A soft pad is needed between a steel stop plate and the steel striker that runs into it, at the elbow of a robot arm. All radii are from the elbow's axis.

- The plate is an arc from radius 61 to 79 mm, 8 mm thick, with radial end faces. One pad sits on each end.
- At the stop, the striker's flat, radial flank stands 6° from the plate's end face. It is flat from radius 63.2 to 76.8 mm and starts 1 mm above the surface on which the plate lies.
- Room: radius 60 to 82 mm, and 9 mm above that surface.
- Load: 127 N m of drive torque plus 55 N m of weight, on one pad.
- Speed: the elbow turns at up to 450° a second, with a payload of 8 kg 0.39 m from its axis.
- Overrun: folded back, the forearm stays clear of the upper arm for 3.5° after the striker touches the pad.
- Oil mist and dust; 5 to 40 °C.
- Quantity: 1,600 a year.

Both faces that the pad touches point at the elbow's axis, so it has to be a wedge of 6°. Each end is mitred by 3°, which makes it 6.4 mm long at radius 61 and 8.3 mm at radius 79. A square-ended pad would meet the striker on one edge.

Its 18 x 8 mm face matches the plate's end, which backs it almost fully, and leaves 1 mm of the room's height free.

The load is (127 + 55) / 0.070 = 2.6 kN. The striker covers only 13.6 x 7 mm, so the pressure is about 27 MPa. That is high for urethane, even at 95 Shore A, and a press test must confirm it.

That is a steady push. A run-in at full speed, after a fault in the control, is far harder: the payload alone arrives at 3.06 m/s, with 8 x 3.06² / 2 = 37 J. To take that up while squeezed to half its mean length of 7.3 mm, the pad would have to push back with 10 kN on average, or over 100 MPa, which crushes it. So the pad as drawn cushions slow run-ins only. After a fast one it must be replaced. Nor can the steel behind it save the arm as drawn: plate and striker would meet only 6° on, and the folded forearm strikes the upper arm before that. So the plate must reach 3° further at each end, with pads of 3° instead of 6°, and the plate and the striker must be strong enough to stop the arm without them.

Pads are sliced off an extruded TPU strip and their ends mitred, which needs no mould. They are bonded to the plate, as there is no room for a screw.

The model, in build123d:

```python
"""Bumper of the elbow's stop. A slice of strip, mitred so that its faces point at the elbow's axis, which is the z axis here."""

import math
from build123d import *

STOP_R = 70
STOP_W = 18
STOP_T = 8
BUMPER_ARC = 6
Z = Vector(0, 0, 1)
PLAN = (Plane.XY, Z)


def toward(place, way=Z):
    return (place * Pos(way)).position - place.position


def rounded(corners):
    """A polygon of (x, y) or (x, y, radius)."""
    if sum(a[0] * b[1] - a[1] * b[0] for a, b in zip(corners, corners[1:] + corners[:1])) < 0:
        corners = corners[::-1]
    with BuildSketch() as s:
        Polygon(*[c[:2] for c in corners], align=None)
        for x, y, r in (c for c in corners if len(c) > 2 and c[2] > 0):
            fillet(s.vertices().sort_by_distance((x, y, 0))[0], r)
    return s.sketch


def laid(sketch, where, level):
    return (Pos(where[1] * level) * where[0].location if isinstance(where, tuple) else where * Pos(0, 0, level)) * sketch


def pad(sketch, where, a, b, mode=Mode.ADD, taper=0):
    """Draws a sketch out from level a to level b."""
    way = (where[1] if isinstance(where, tuple) else toward(where)) * math.copysign(1, b - a)
    faces = [f if f.normal_at().dot(way) > 0 else -f for f in laid(sketch, where, a).faces()]
    return extrude(faces, abs(b - a), dir=None if taper else way, taper=taper, mode=mode)


def sheet(sketch, t):
    with BuildPart() as p:
        pad(sketch, PLAN, 0, t)
    return p.part


slant = math.tan(math.radians(BUMPER_ARC / 2))

result = sheet(rounded([(r, s * r * slant) for s in (-1, 1) for r in (STOP_R + s * STOP_W / 2, STOP_R - s * STOP_W / 2)]), STOP_T)
```
